This frame carries the load in a hand tool that presses riveted pins out of motorcycle chain: the link's lower plate rests on it, and an M16 x 2 clamp screw on the pin's axis comes down from above, 42 mm long from the seat under its hexagon to its nose, with full thread from 4.75 mm above the nose. Measured from the plate's rest, the nose must close to 12 mm and open to 27; plates reach 7.65 mm from the axis, the next riveted ends (4.2 mm across, 1.4 proud) sit 12.7 mm to each side, and the pin, up to 5.5 mm across, must drop out below. It takes 9 kN along the axis and 18 N m about it, held in one hand or a vice, hangs on a 10 mm peg and is stored damp in a 150 x 105 x 25 mm pocket; 50,000 are needed a year.

The 9 kN tries to open the frame, so it needs high strength in one piece: 42CrMo4, drop forged, hardened to 44 HRC and powder coated. The parting plane runs through the flat handle.

The top is 52.5 mm above the anvil, so the 42 mm screw closes to 10.5. The 38 mm gap keeps the full jaw on good thread at 27 mm open. A 12 mm throat with 4 mm root radii leaves 8 mm for the 7.65 mm half plate.

The anvil is 18 mm thick, so the next riveted ends, which begin 10.6 mm from the axis, hang clear. Its 7 mm hole passes the pin and is drilled from the top in the same holding as the thread. The upper jaw swells to 22 mm, leaving 3 mm beside the M16 thread and fitting the pocket.

The handle turns 18 N m into 200 N at 90 mm. It is 8 mm thick with a 5 mm web, and its rims run into the bridge and stiffen it. A 13 mm slot takes the peg.

The model, in CadQuery:

```python
"""Body. The origin is on the clamp screw's axis, midway between the jaws.

The plate's rest is at Z = -19, and the parting plane is Y = 0.
"""

from math import acos, atan2, cos, degrees, hypot, radians, sin, tan
import cadquery as cq

FRAME_H, JAW_GAP = 67, 38
THROAT = 12
ROOT_R = 4
BRIDGE_T, BRIDGE_BACK, BEVEL_FOOT = 16, 19, 21.5
BOSS_T, BOSS_FRONT, BOSS_NECK = 22, 12.5, 10
ANVIL_T, ANVIL_FRONT, ANVIL_NECK = 18, 10.5, 9
CHEEK_W, FRONT_W = 11.5, 9  # the flats on a jaw's sides and front
HANDLE_T, RIM_W = 8, 4.5
WEB_T = 5
WAIST_X, WAIST_W, SWEEP_R = 61, 19, 46
END_X, END_R = 101.5, 12
WEB_END, WEB_CORNER_R, WEB_FILLET, FOOT_FILLET = 81.5, 3, 1.5, 2
SLOT_X, SLOT_L, SLOT_W = 97.5, 20.5, 13
DRAFT, HANDLE_DRAFT, WEB_DRAFT = 5, 7, 20
EDGE_R, CORNER_R, HANDLE_EDGE_R = 1, 1.5, 1.2
STOCK = 1.5  # milled off the top and the anvil
RAMP_FOOT, RAMP_TOP = 7, 4  # the anvil is forged as a pad, so that its cutter runs out clear of the root
ANVIL_HOLE, ANVIL_SINK = 7, 7.4
BOSS_SINK, SINK_ANGLE = 16.5, 90  # the thread's lead-in
CLAMP_D = 16
SLOPE = tan(radians(DRAFT))
BEVEL = (BEVEL_FOOT - WEB_T / 2 * SLOPE, WEB_T / 2), (BRIDGE_BACK, BRIDGE_T / 2)


def drafted(arcs, back, y, depth, angle):
    """A block along Y that narrows by the draft angle, with a straight back at x = back.

    Its outline runs through arcs (x, z, radius, first, last). The angles are those of
    the outward normal, and a hollow arc has a negative radius.
    """
    sections = []
    for level, growth in ((y, 0), (y + depth, -abs(depth) * tan(radians(angle)))):
        points = [
            [
                (x + (r + growth) * cos(radians(a)), z + (r + growth) * sin(radians(a)))
                for a in (first, (first + last) / 2, last)
            ]
            for x, z, r, first, last in arcs
        ]
        section = cq.Workplane("XZ", origin=(0, level, 0)).moveTo(back, points[0][0][1])
        for start, middle, end in points:
            section = section.lineTo(*start).threePointArc(middle, end)
        sections.append(section.lineTo(back, points[-1][-1][1]).close().val())
    return cq.Workplane(obj=cq.Solid.makeLoft(sections, True))


def handle_outline(inset, *ends):
    """Two hollow sweeps from the bridge, straight flanks tangent to them, and the given end."""
    sweep_z, sweep_r = WAIST_W / 2 + SWEEP_R, SWEEP_R + inset
    flank = ends[0][3]
    return [(WAIST_X, sweep_z, -sweep_r, 0, flank), *ends, (WAIST_X, -sweep_z, -sweep_r, -flank, 0)]


def handle():
    """The flat grip, with a sunken web in each face and a hanging slot."""
    sweep_z, span_x = WAIST_W / 2 + SWEEP_R, END_X - WAIST_X
    # direction of the upper flank's normal
    flank = 180 - degrees(atan2(sweep_z, span_x) + acos((SWEEP_R + END_R) / hypot(span_x, sweep_z)))

    # centre of the web's upper corner
    corner_x = WEB_END - WEB_CORNER_R
    reach = SWEEP_R + RIM_W + WEB_CORNER_R + (corner_x - WAIST_X) * cos(radians(flank))
    corner_z = sweep_z - reach / sin(radians(flank))
    web = handle_outline(
        RIM_W,
        (corner_x, corner_z, WEB_CORNER_R, flank, 0),
        (corner_x, -corner_z, WEB_CORNER_R, 0, -flank),
    )
    recess = (
        drafted(web, 0, -HANDLE_T / 2, (HANDLE_T - WEB_T) / 2, WEB_DRAFT)
        .faces(">Y").edges().filter(lambda e: e.Center().x > THROAT)
        .fillet(WEB_FILLET)
    )

    slot_end = (SLOT_X + (SLOT_L - SLOT_W) / 2, 0, SLOT_W / 2, 90, -90)
    slot = (
        drafted([slot_end], SLOT_X, 0, -HANDLE_T / 2, -HANDLE_DRAFT)
        .mirror("YZ", (SLOT_X, 0, 0), union=True)
    )
    # the sweeps end inside the bridge
    bounds = (
        cq.Workplane("XY")
        .box(2 * END_X, 2 * HANDLE_T, FRAME_H - 2 * CORNER_R)
        .translate((BRIDGE_BACK + END_X, 0, 0))
    )
    grip = handle_outline(0, (END_X, 0, END_R, flank, -flank))
    return (
        drafted(grip, 0, 0, -HANDLE_T / 2, HANDLE_DRAFT)
        .cut(slot)
        .faces("<Y").edges().filter(lambda e: e.Center().x > THROAT)
        .fillet(HANDLE_EDGE_R)
        .intersect(bounds)
        .cut(recess)
        .mirror("XZ", union=True)
    )


def jaw(thick, front, neck, way):
    """Half of a jaw and of the bridge behind it, on one side of the parting plane."""
    section = [
        (BEVEL_FOOT, 0), *BEVEL, (neck, BRIDGE_T / 2), (CHEEK_W / 2, thick / 2),
        (-CHEEK_W / 2, thick / 2), (FRONT_W / 2 * SLOPE - front, FRONT_W / 2), (-front, 0),
    ]
    return (
        cq.Workplane("XY").polyline(section).close().extrude(way * FRAME_H)
        .edges("|Z").filter(lambda e: e.Center().y > HANDLE_T / 2 and abs(e.Center().x - neck) > 0.1)
        .fillet(CORNER_R)
        .edges(cq.selectors.NearestToPointSelector((neck, BRIDGE_T / 2, way * FRAME_H / 2)))
        .fillet(ROOT_R)
    )


def frame():
    """The bridge with its two bevelled jaws. It has draft all round, and stock on the top and the anvil."""
    low = -JAW_GAP / 2
    ramp = degrees(atan2(STOCK, RAMP_FOOT - RAMP_TOP))
    run = ROOT_R * tan(radians(ramp / 2))
    throat = [
        (THROAT - ROOT_R, -low - ROOT_R, ROOT_R, 90, 0),
        (THROAT - ROOT_R, low + ROOT_R, ROOT_R, 0, -90),
        (RAMP_FOOT + run, low + ROOT_R, ROOT_R, -90, -90 - ramp),
        (RAMP_TOP - run, low + STOCK - ROOT_R, -ROOT_R, -90 - ramp, -90),
    ]
    gap = drafted(throat, -2 * THROAT, 0, BOSS_T, -DRAFT)
    bottom, top = -FRAME_H / 2, FRAME_H / 2 + STOCK
    bounds = (
        cq.Workplane("YZ")
        .polyline([(0, bottom), (BOSS_T, bottom + BOSS_T * SLOPE), (BOSS_T, top - BOSS_T * SLOPE), (0, top)])
        .close()
        .extrude(2 * BEVEL_FOOT, both=True)
    )
    part = (
        jaw(BOSS_T, BOSS_FRONT, BOSS_NECK, 1)
        .union(jaw(ANVIL_T, ANVIL_FRONT, ANVIL_NECK, -1))
        .cut(gap)
        .intersect(bounds)
    )
    ends = part.faces().filter(lambda f: abs(f.normalAt().z) > cos(radians(2 * DRAFT)))
    return (
        ends.edges().filter(lambda e: e.Center().y > 0.1)
        .fillet(EDGE_R)
        .mirror("XZ", union=True)
    )


def forging():
    # fillet between web and bridge, from rim to rim
    toe = BEVEL_FOOT + FOOT_FILLET
    foot = (
        cq.Workplane("XY")
        .polyline([(BRIDGE_BACK, 0), (toe, 0), (toe, WEB_T / 2), *BEVEL])
        .close()
        .extrude(FRAME_H / 2 - 1.5 * RIM_W, both=True)
        .edges(cq.selectors.NearestToPointSelector((*BEVEL[0], 0)))
        .fillet(FOOT_FILLET)
        .intersect(cq.Workplane("XY").box(2 * WEB_END, HANDLE_T, FRAME_H))
        .mirror("XZ", union=True)
    )
    return frame().union(handle()).union(foot)


# the top and the anvil are milled flat
top_stock = (
    cq.Workplane("XY", origin=(0, 0, FRAME_H / 2))
    .box(2 * FRAME_H, 2 * BOSS_T, 2 * STOCK, centered=(True, True, False))
)
anvil_stock = (
    cq.Workplane("XY", origin=(-THROAT - ROOT_R, 0, -JAW_GAP / 2))
    .box(2 * THROAT, BOSS_T, 2 * STOCK, centered=(False, True, False))
)

result = (
    forging()
    .cut(top_stock)
    .cut(anvil_stock)
    .copyWorkplane(cq.Workplane("XY", origin=(0, 0, FRAME_H / 2)))
    .pushPoints([(0, 0)])
    .cskHole(CLAMP_D, BOSS_SINK, SINK_ANGLE, depth=FRAME_H / 2)
    .copyWorkplane(cq.Workplane("XY", origin=(0, 0, -JAW_GAP / 2)))
    .pushPoints([(0, 0)])
    .cskHole(ANVIL_HOLE, ANVIL_SINK, SINK_ANGLE, depth=FRAME_H / 2)
)
```
